The elbow reducer of a robot sticks out of the side of its link arm. This cover closes it in, and comes off for greasing. Heights are from the machined face on the arm, about the elbow axis.

- Arm: seat 178 mm in diameter; six M5 threads, 10 mm deep, on a 154 mm circle, the first at 30°.
- A gasket, 0.4 mm thick when clamped, lies between; it is 139 mm inside.
- Reducer: 110 mm in diameter, 26 mm high.
- Its screw heads reach 66 mm radius and 6 mm height.
- The cover is on the outside of a moving arm: knocks, coolant splash, dust (IP54).
- It should look like one piece with the cast, painted arm.
- 600 a year.

A shallow dome does it: 176 mm across, so 1 mm free all round in the seat, and 34 mm high with rounded shoulders that shed a knock.

Inside, the ceiling is at 29.5 mm. With the gasket that leaves 3.9 mm over the reducer. At the foot the cavity is 69.5 mm in radius, which clears the reducer's screw heads by about 3 mm. The top is 4.5 mm thick, enough for sand-cast A356, and the casting takes the same paint as the arm.

The rim is left 18.5 mm wide for gasket and screws. The screw seats are counterbored, 10 mm wide and 12 mm above the joint, so the heads sink into the shoulder and clamp solid metal.

All walls lean toward the top, so the pattern draws straight out. Only the joint face and the screw holes are machined.

CAD program (FreeCAD, mm):

```python
"""Elbow cap. z = 0 is its joint face, which lies on the gasket, 0.4 mm above the arm's machined face."""

import math
import FreeCAD as App
import Part
from FreeCAD import Vector

CLEAR = {3: 3.4, 4: 4.5, 5: 5.5, 6: 6.6, 8: 9, 10: 11, 12: 13.5, 16: 17.5}
A3_CAP_D = 170


def polar(r, angle):
    return r * math.cos(math.radians(angle)), r * math.sin(math.radians(angle))


def ring(pcd, count, start=0):
    return [polar(pcd / 2, start + 360 * k / count) for k in range(count)]


def outline(points):
    """A face through corners (radius, height) or (radius, height, corner radius)."""
    spots, stops, edges = [Vector(p[0], 0, p[1]) for p in points], [], []
    for k, p in enumerate(points):
        at = spots[k]
        if len(p) < 3:
            stops.append((at,))
            continue
        a = (spots[k - 1] - at).normalize()
        b = (spots[(k + 1) % len(spots)] - at).normalize()
        r, half = p[2], a.getAngle(b) / 2
        middle = (a + b).normalize()
        stops.append((at + a * (r / math.tan(half)), at + middle * (r / math.sin(half) - r), at + b * (r / math.tan(half))))
    for here, after in zip(stops, stops[1:] + stops[:1]):
        if len(here) == 3:
            edges.append(Part.Arc(*here).toShape())
        if (after[0] - here[-1]).Length > 1e-6:
            edges.append(Part.LineSegment(here[-1], after[0]).toShape())
    return Part.Face(Part.Wire(edges))


def sunk(screw, seat, at, d, high):
    """Screw holes that come out on z = 0, with the heads' seats at that height above it."""
    seats = [Part.makeCylinder(d / 2, high, Vector(x, y, seat)) for x, y in at]
    holes = [Part.makeCylinder(CLEAR[screw] / 2, seat + 0.7, Vector(x, y, -0.5)) for x, y in at]
    return seats + holes


A3_CAP_SCREWS = ring(154, 6, 30)
A3_CAP = [(A3_CAP_D / 2 + 3, 0), (87.5, 10, 20), (62, 34, 30), (0, 34), (0, 29.5), (57, 29.5, 4), (68.5, 9, 20), (69.5, 0)]
A3_CAP_CUTS = sunk(5, 12, A3_CAP_SCREWS, 10, 22)

piece = outline(A3_CAP).revolve(Vector(0, 0, 0), Vector(0, 0, 1), 360)
piece = piece.cut(A3_CAP_CUTS)

result = piece
Part.show(result)
```
